On a walking exoskeleton, this arm joins the right hip drive to the width carriage's bar. Datum: the hip axis, at the drive hub's inner face. The hub has a 39.9 mm spigot and eight M5 threads on a 65 mm circle. The bar's end, 20 × 70 mm, faces forward 158 mm behind the datum, centred 144 mm inboard and 251 mm up. It has three M8 threads at 25 mm pitch and two 6 mm dowels midway between them. Sling brackets need M8 threads 38 mm behind and 81 mm up, and 60 mm behind and 99 mm up. A cable guide lies on the arm's inboard face, over the hip axis; its two M3 screws stand 25 mm before and behind the axis, on a line that rises 22.5° toward the front. The thigh swings 105° forward and 30° back; its 24° wide stop lug, with 2 mm buffers, runs from 40 to 50 mm radius. Loads: 383 N at the sling, 120 N of leg, 85 N m of hip torque. 50 a year.

The arm has to come down, round the hip from behind, and forward to the axis. One 10 mm S355 plate does it with a single bend of 30 mm inside radius, so the arm itself needs no weld.

The upright is about 40 mm wide. Hip torque and hanging weights bend it with 85 + 383 × 0.104 + 120 × 0.153 = 143 N m. Beside a bolt hole 31 mm is left, which makes at most 143,000 / 517 = 277 MPa. Sideways bending adds about 26 MPa, against a yield of 355 MPa.

The head is 90 mm across, with a 40.2 mm bore and eight countersunk holes. A notch of 165° leaves 3° beyond each limit, most of which the stop lug's buffers fill.

Bolt holes and sling threads are drilled in a jig after bending, since the bend would shift them. The dowel holes are reamed together with the arm's own bar. Two M3 threads flank the bore.

CAD program (CadQuery, mm):

```python
"""Hip arm right.

Its origin is on the hip axis, 17 mm inboard of the drive hub's inner face; x runs forward, y up and z outward. It is mirrored from the left arm, whose x runs rearward.
"""

from math import cos, radians, sin
import cadquery as cq

CLEAR = {3: 3.4, 4: 4.5, 5: 5.5, 6: 6.6, 8: 9, 10: 11}
HEADS = {"ISO10642": {3: (6.72, 1.86), 4: (8.96, 2.48), 5: (11.2, 3.1), 6: (13.44, 3.72)}}
WIDTH_Z = 1214
TONGUE_X = 65
TONGUE_Z = -93
TONGUE_PITCH = 25
TONGUE_PIN_D = 6
LEG_X = 192
HIP_Z = 870
HIP_RANGE = (-30, 105)
OVERRUN = 3
LEVER_IN, LEVER_T, LEVER_D, LEVER_BORE, LEVER_PCD, LEVER_SINK = 7, 10, 90, 40.2, 65, 0.9
LEVER_OUT = LEVER_IN + LEVER_T
ARM_BEND_R, ARM_BEND_X, ARM_BAND = 30, 118, (95, 135)
SLING_HOLES = [(38, 81), (60, 99)]  # M8, for the brackets of the pelvic sling
ISLAND_SCREW = 25
THROAT_ANGLE = 22.5
NOTCH_R = 39.5
STOP_HALF = 12

TONGUE_BOLTS, TONGUE_PINS = (-TONGUE_PITCH, 0, TONGUE_PITCH), (-TONGUE_PITCH / 2, TONGUE_PITCH / 2)


def polar(r, angle, centre=(0, 0)):
    return centre[0] + r * cos(radians(angle)), centre[1] + r * sin(radians(angle))


def plate(plane, *corners):
    """A plate on a plane, through corners (x, y) or (x, y, radius)."""
    body = cq.Workplane(plane).polyline([c[:2] for c in corners]).close().extrude(LEVER_T)
    for x, y, r in (c for c in corners if len(c) == 3):
        middle = plane.toWorldCoords((x, y, LEVER_T / 2)).toTuple()
        body = body.edges(cq.selectors.NearestToPointSelector(middle)).fillet(r)
    return body


def sector(inner, outer, start, end):
    """The section of a ring between two angles, as thick as the lever."""
    middle = (start + end) / 2
    return (
        cq.Workplane("XY", origin=(0, 0, LEVER_IN))
        .moveTo(*polar(inner, start))
        .threePointArc(polar(inner, middle), polar(inner, end))
        .lineTo(*polar(outer, end))
        .threePointArc(polar(outer, middle), polar(outer, start))
        .close()
        .extrude(LEVER_T)
    )


def make_hip_arm_left():
    """A cranked plate: down from the carriage's bar, round the hip in one bend, and forward to the axis."""
    low, high = ARM_BAND
    start, root = ARM_BEND_R - LEVER_IN, LEG_X - TONGUE_X
    bolts = [WIDTH_Z + TONGUE_Z + z - HIP_Z for z in TONGUE_BOLTS]
    rear_x = ARM_BEND_X + ARM_BEND_R
    front = cq.Plane(origin=(0, 0, LEVER_IN), xDir=(1, 0, 0), normal=(0, 0, 1))
    rear = cq.Plane(origin=(rear_x, 0, 0), xDir=(0, 0, -1), normal=(1, 0, 0))

    # The lever's round head, with the notch in which the link's stop runs
    notch_start = -HIP_RANGE[1] - OVERRUN - STOP_HALF - 90
    notch_end = -HIP_RANGE[0] + OVERRUN + STOP_HALF - 90
    head = (
        cq.Workplane(front)
        .circle(LEVER_D / 2)
        .extrude(LEVER_T)
        .cut(sector(NOTCH_R, LEVER_D, notch_start, notch_end))
    )

    lever = plate(front, (-20, 30), (28, 28), (98, low, 20), (ARM_BEND_X, low), (ARM_BEND_X, high), (84, high, 30), (-14, 56, 20))

    centre, outer_r = (ARM_BEND_X, -start), ARM_BEND_R + LEVER_T
    bend = (
        cq.Workplane("XZ", origin=(0, high, 0))
        .moveTo(*polar(ARM_BEND_R, 90, centre))
        .threePointArc(polar(ARM_BEND_R, 45, centre), polar(ARM_BEND_R, 0, centre))
        .lineTo(*polar(outer_r, 0, centre))
        .threePointArc(polar(outer_r, 45, centre), polar(outer_r, 90, centre))
        .close()
        .extrude(high - low)
    )

    upright = plate(rear, (start, low), (78, low, 20), (root + 20, 220, 20), (root + 20, bolts[-1] + 12, 6), (root - 20, bolts[-1] + 12, 6), (root - 20, 235, 20), (55, high, 15), (start, high))

    arm = head.union(lever).union(bend).union(upright)

    # Bore, cable guide screws and sling holes
    arm = (
        arm.copyWorkplane(cq.Workplane("XY", origin=(0, 0, LEVER_OUT)))
        .pushPoints([(0, 0)])
        .hole(LEVER_BORE)
        .polarArray(ISLAND_SCREW, -THROAT_ANGLE, 360, 2)
        .hole(3)
        .pushPoints(SLING_HOLES)
        .hole(8)
    )

    # Lever bolts, countersunk from the inner face
    inner_face = cq.Plane(origin=(0, 0, LEVER_IN), xDir=(1, 0, 0), normal=(0, 0, -1))
    arm = (
        arm.copyWorkplane(cq.Workplane(inner_face))
        .polarArray(LEVER_PCD / 2, 0, 360, 8)
        .cskHole(CLEAR[5], HEADS["ISO10642"][5][0] + 2 * LEVER_SINK, 90)
    )

    # Tongue bolts and pins
    rear_face = cq.Plane(origin=(rear_x + LEVER_T, 0, 0), xDir=(0, 0, -1), normal=(1, 0, 0))
    return (
        arm.copyWorkplane(cq.Workplane(rear_face))
        .pushPoints([(root, y) for y in bolts])
        .hole(CLEAR[8], LEVER_T)
        .pushPoints([(root, bolts[1] + y) for y in TONGUE_PINS])
        .hole(TONGUE_PIN_D, LEVER_T)
    )


result = make_hip_arm_left().mirror("YZ")
```
